A cradle rises on four posts, each sliding in a sleeve. Your part, on the lower end of each post, ends the stroke: it meets the bottom of the sleeve. It is also the target for the end-of-stroke sensors.

All sizes are from the post's axis. The post is 69.9 mm in diameter, with an M12 thread 30 mm deep in its flat end. The sleeve is 100 mm outside and holds a bush of 80 mm outside, in which the post can shift 0.4 mm to any side. A sensor's face stands 60 mm from the axis, and the sensor's own centre line passes 10 mm to one side of it. It detects steel up to 5 mm away, and must see your part but not the sleeve. The nearest wall is 65 mm away.

If the pump runs on against the stop, the four share 55 kN. Four posts a cart, 20 carts a year: 80 pieces.

The sensor sets the diameter. At 114 mm the rim passes 3 mm from the near edge of the sensor's face and 3.9 mm from its centre, inside its 5 mm range, while the sleeve stays 10 mm away and unseen. The post's play of 0.4 mm and the screw hole's of 0.75 mm could together open the 3.9 mm to just over 5 mm. So the disc must be centred on the post, standing out 22 mm all round, before its screw is tightened; the gap is then 4.3 mm at most. The rim also clears the wall by 8 mm.

The stop load sets the thickness. Each washer takes about 14 kN, pushed down by the sleeve at a radius of about 45 mm and held by the screw's head in the middle. In a plain 16 mm disc that gives about 80 MPa; the screw hole roughly doubles it at its edge, to 160 MPa, still under the yield of S235.

So it is a disc laser cut from 16 mm plate, with one 13.5 mm hole for an M12 screw, and zinc plated. An M12 x 35 then reaches 19 mm into the post. The faces need no machining, because the post's flat end squares the disc.

The part in CadQuery (millimetres):

```python
"""Stop washer."""

import cadquery as cq

CLEAR = {3: 3.4, 4: 4.5, 5: 5.5, 6: 6.6, 8: 9, 10: 11, 12: 13.5, 16: 17.5, 20: 22, 24: 26}  # ISO 273, medium
STOP_WASHER_D = 114
STOP_WASHER_T = 16


washer = (
    cq.Workplane("XY")
    .circle(STOP_WASHER_D / 2)
    .circle(CLEAR[12] / 2)
    .extrude(STOP_WASHER_T)
)

result = washer
```
